An air valve on a moving machine head has a bare sensor board hanging under it, and a cable climbing its front. Both need protecting from knocks, and the cable needs a smooth backing.

Take the valve's lower left front edge as zero: x right, y back, z up. The valve is 14 mm deep and 71 mm high. Its left face has M2.5 threads at y 7, z 11 and 56; its underside has one at x 30.6, y 7. The sensor board hangs 7.2 mm down, from x 0 to 19, y 1.5 to 14. The cable is 4.2 mm thick and runs up at x 6.3. The clip that ties it is screwed to the valve at x 14, z 57, and needs the front free from x 11. Another sensor starts at x 40. Allow for a 20 N knock from below. 800 a year.

One sheet can do all of it: a web on the valve's left face, a narrow flange round the front behind the cable, and a floor under the sensor board. At 800 a year it is laser-cut from 1 mm 5052 and bent three times, with 1 mm inside radius.

The front flange ends at x 10.7, so the cable's clip can reach the valve. It stands 0.5 mm off the valve's face. The floor's upper side is 12 mm below the valve, 4.8 mm under the board, and runs to x 36.2. A 13 mm lip turns up along its front from x 20.

A spacer on the valve's lower thread carries the floor's free end. Between web and spacer, 20 N in the middle gives 20 x 31.1 / 4 = 155.5 N mm, or 81 MPa in a strip 11.5 mm wide. That is well below yield. Flange and floor stop short of each other's bends, so the corner folds cleanly.

The web stands 0.5 mm off the valve's left face, on a 0.5 mm washer at each of its two screws. Flat on the valve, it would touch the edge of the bare sensor board and could short it, and the 1 mm bend radius would cut 0.12 mm into the valve's front edge. On the washers, the bend clears that edge by 0.29 mm.

The model, in build123d:

```python
"""Valve side plate. The axes point as in the brief, but the valve's lower left front edge is at (-57.6, -40, 34)."""

import math
from collections import namedtuple
from build123d import *

SIDE = Rot(90, 0, 0)  # lays a flat piece upright, with its z toward the viewer
X, Y, Z = Vector(1, 0, 0), Vector(0, 1, 0), Vector(0, 0, 1)
CUT = Mode.SUBTRACT
PITCH = {1.6: 0.35, 2: 0.4, 2.5: 0.45, 3: 0.5, 4: 0.7, 6: 1}
CLEAR = {1.6: 1.8, 2: 2.2, 2.5: 2.7, 3: 3.4, 4: 4.5}
RUN_OUT = 3  # pitches drilled below a blind thread
REAM_OUT = 0.5  # drilled below a blind reamed hole
REAM_STOCK = 0.2
POINT = 0.5 / math.tan(math.radians(59))  # a drill's point, in diameters
Holes = namedtuple("Holes", "spots d depth kind blind sink", defaults=("drill", False, 0))


def along(direction, points):
    return [(Vector(p), Vector(direction)) for p in points]


def up(z, points):
    return along(Z, [(*p, z) for p in points])


def core_of(holes):
    """Diameter and depth of the drill that goes first."""
    if holes.kind == "tap":
        return holes.d - PITCH[holes.d], holes.depth + RUN_OUT * PITCH[holes.d] * holes.blind
    if holes.kind == "ream":
        return round(20 * (holes.d - REAM_STOCK)) / 20, holes.depth + REAM_OUT * holes.blind
    return holes.d, holes.depth


def drill(*groups):
    """Cuts holes in the piece that is being built. A blind hole ends in the drill's point."""
    for holes in groups:
        core, deep = core_of(holes)
        r, lead = holes.d / 2, 0.3
        wall = [(holes.sink / 2, -lead), (holes.sink / 2, 0), (r, holes.sink / 2 - r)] if holes.sink else [(r, -lead)]
        step = [(core / 2, holes.depth), (core / 2, deep)] if deep > holes.depth else []
        tip = deep + POINT * core * (holes.blind and holes.kind != "flat")
        tool = Solid.revolve(section([(0, -lead), *wall, (r, holes.depth), *step, (0, tip)]).face(), 360, Axis.Z)
        with Locations(*[Plane(at, z_dir=into) for at, into in holes.spots]):
            add(tool, mode=CUT)


def outline(corners):
    """A sketch through (x, y) or (x, y, corner radius)."""
    area = sum(a[0] * b[1] - b[0] * a[1] for a, b in zip(corners, [*corners[1:], corners[0]]))
    with BuildSketch() as sketch:
        Polygon(*[c[:2] for c in (corners if area > 0 else corners[::-1])], align=None)
        for x, y, radius in (c for c in corners if len(c) == 3):
            fillet(sketch.vertices().sort_by_distance((x, y, 0))[0], radius)
    return sketch.sketch


def chamfered(profile):
    """The points of a turned profile, in which (r, z, c) is a corner broken by c."""
    points = []
    for before, here, after in zip([profile[-1], *profile], profile, [*profile[1:], profile[0]]):
        if len(here) == 2:
            points.append(here)
            continue
        for other in (before, after):
            share = here[2] / math.dist(here[:2], other[:2])
            points.append((here[0] + (other[0] - here[0]) * share, here[1] + (other[1] - here[1]) * share))
    return points


def section(profile):
    """Half the section of a round piece about z."""
    return Plane.XZ * outline(chamfered(profile))


def raise_from(sketch, z0, z1, mode=Mode.ADD):
    """Extrudes a sketch in x and y from z0 to z1."""
    extrude(Pos(0, 0, z0) * sketch, z1 - z0, dir=Z, mode=mode)


def run_across(sketch, y0, y1, mode=Mode.ADD):
    """Extrudes a sketch in x and z from y0 to y1."""
    extrude(Pos(0, y0, 0) * SIDE * sketch, y1 - y0, dir=Y, mode=mode)


def strip(path, t, r):
    """The section of a sheet t thick, bent to the inside radius r, that lies left of a path of square corners."""
    turns, far = [], []
    for k, p in enumerate(path):
        legs = [(Vector(b) - Vector(a)).normalized() for a, b in zip(path[max(k - 1, 0):], path[max(k, 1):k + 2])]
        shift = sum((Z.cross(leg) for leg in legs), Vector()) * t
        far.append((p[0] + shift.X, p[1] + shift.Y))
        turns.append(legs[0].cross(legs[-1]).Z)
    rounded = lambda points, side: [(*p, r + t * (turn * side > 0)) if abs(turn) > 0.5 else p for p, turn in zip(points, turns)]
    return outline(rounded(path, 1) + rounded(far, -1)[::-1])


VALVE_FRONT = -40
VALVE_LEFT = -57.6
PLATE_T, PLATE_GAP, PLATE_BACK, PLATE_LOW, PLATE_TOP, PLATE_EDGE, PLATE_TAB = 1, 0.5, -27, 21, 104, -46.9, (-37.5, -21.4, 34)
PLATE_SCREWS = [(-33, 45), (-33, 90)]  # y and z
PLATE_POST = (-27, -33)  # x and y of the spacer that carries the plate's free end
PLATE_WASHER = 0.5  # between valve and web at each screw: keeps the web off the sensor board, and its bend off the valve's edge
PLATE_WEB, PLATE_FRONT = VALVE_LEFT - PLATE_WASHER - PLATE_T, VALVE_FRONT - PLATE_GAP - PLATE_T
PLATE_FLANGE_LOW = 27.3
PLATE_HOLES = {"valve screws": Holes(along(X, [(PLATE_WEB, y, z) for y, z in PLATE_SCREWS]), CLEAR[2.5], PLATE_T), "spacer screw": Holes(up(PLATE_LOW, [PLATE_POST]), CLEAR[2.5], PLATE_T)}

zone = 2 * PLATE_T  # a bend's outer radius
with BuildPart() as plate:
    raise_from(strip([(PLATE_WEB, PLATE_BACK), (PLATE_WEB, PLATE_FRONT), (PLATE_EDGE, PLATE_FRONT)], PLATE_T, PLATE_T), PLATE_FLANGE_LOW, PLATE_TOP)
    run_across(strip([(PLATE_WEB, PLATE_FLANGE_LOW), (PLATE_WEB, PLATE_LOW), (PLATE_TAB[1], PLATE_LOW)], PLATE_T, PLATE_T), PLATE_FRONT + zone + 1, PLATE_BACK)
    tab = strip([(PLATE_FRONT, PLATE_TAB[2]), (PLATE_FRONT, PLATE_LOW), (PLATE_BACK, PLATE_LOW)], PLATE_T, PLATE_T)
    extrude(Plane.YZ.offset(PLATE_TAB[0]) * tab, PLATE_TAB[1] - PLATE_TAB[0], dir=X)
    drill(*PLATE_HOLES.values())

result = plate.part
```
